- A push button in the top of a household robot; it passes a finger's press to a small switch.
- Datum: button axis, z = 0 at the top plate's show face, z upward.
- Top plate: 2.5 mm thick, hole 16.3 mm across.
- Well under the plate: 19.8 mm across, with a ledge at z = -4.25 that has a 12.8 mm opening.
- Switch plunger: 3.5 mm across, tip at z = -6. It clicks after 0.25 mm at 1.6 N and may be pressed 0.35 mm at most.
- The button lies flush, cannot fall out and does not rattle loose.
- Load: 30 N from a foot must not reach the switch.
- 100,000 a year, indoor, visible.

The switch allows only 0.35 mm, so the button needs a stop of its own. A flange 18.4 mm across lies between plate and ledge. Its underside is at z = -3.6, 0.65 above the ledge, and the ledge takes a foot's 30 N. Its upper face is 0.4 below the plate, which keeps the button in.

With a rigid stem the stop does not keep that load off the switch. The flange then has to land within the plunger's 0.35 mm, with nothing left for tolerances, and the stem passes on part of the load. A smaller gap is no cure: the click needs 0.25, and shell, switch and button together vary by more than the 0.1 between. So a silicone pin of 50 Shore A, 3 mm across and 4.4 long, reaches down to the plunger at z = -6. It is a piece of its own, pressed into a socket 2 mm deep under the top, which narrows from 3 to 2.9 mm to grip it. The pin yields about 0.2 mm at 1.6 N, so the switch clicks after 0.45, and still does if the gap is 0.15 too small. When the flange lands, the plunger has taken 0.35 of the 0.65 and the pin 0.3. The switch then bears about 2.5 N, or 4 N if the gap is 0.15 too large.

The head is 16 mm across at its foot, where it has 0.15 mm of room all round in the plate's hole, and 0.2 at its upper edge. The flange has 0.7 in the well, so only the plate guides the button.

It is an ABS injection moulding, hollow under a 1.6 mm top to avoid sink marks on the show face. For the same reason the socket's wall is only 0.8 mm thick at its root, half as thick as the top. A solid stem 2.6 mm across is thicker than the top, and leaves a sink mark in the middle of the show face. Everything draws along the axis, so the mould needs no side action. The sides of the head, the hollow and the socket have at least 1° of draft; only the flange's edge, 0.7 mm high, is straight. The edge at the top has a 0.4 mm chamfer.

CAD program (FreeCAD, mm):

```python
"""Home button. Heights count from the floor under the robot: the top plate's show face, the brief's z = 0, is at z = 77 here."""

import FreeCAD as App
import Part
from FreeCAD import Vector

THIN = 1.6
TOP = 77
PANEL = 2.5
DECK_TOP = TOP - PANEL
BUTTONS = {"power": (122, 21), "home": (98.5, 16)}  # y, diameter
BUTTON_FLANGE = 1.2
BUTTON_PLAY = 0.4
BUTTON_FOOT = DECK_TOP - 1.1  # 0.65 above the ledge
SLOPE = 0.0175  # the tangent of 1 degree, the draft of the sides
BUTTON_PIN, PIN_GRIP, SOCKET_WALL = 3, 0.1, 0.8  # a silicone pin, 4.4 long and not drawn here, stands in the socket and presses the switch


def turned(*profile):
    """Points (r, z) revolved about an upright axis."""
    ring = [Vector(r, 0, z) for r, z in [*profile, profile[0]]]
    face = Part.Face(Part.makePolygon(ring))
    return face.revolve(Vector(0, 0, 0), Vector(0, 0, 1), 360)


d = BUTTONS["home"][1]

r, under, root = d / 2, BUTTON_FOOT, TOP - THIN
rim, lean = r - (TOP - 0.4 - DECK_TOP + BUTTON_PLAY) * SLOPE, (root - under) * SLOPE
bore = (BUTTON_PIN - PIN_GRIP) / 2  # the socket's radius at its root
key = turned((0, TOP), (rim - 0.4, TOP), (rim, TOP - 0.4), (r, DECK_TOP - BUTTON_PLAY), (r + BUTTON_FLANGE, DECK_TOP - BUTTON_PLAY), (r + BUTTON_FLANGE, under), (r - 1.4, under), (r - 1.4 - lean, root),
             (bore + SOCKET_WALL, root), (bore + SOCKET_WALL - lean, under), (BUTTON_PIN / 2, under), (bore, root), (0, root))

result = key
Part.show(result)
```
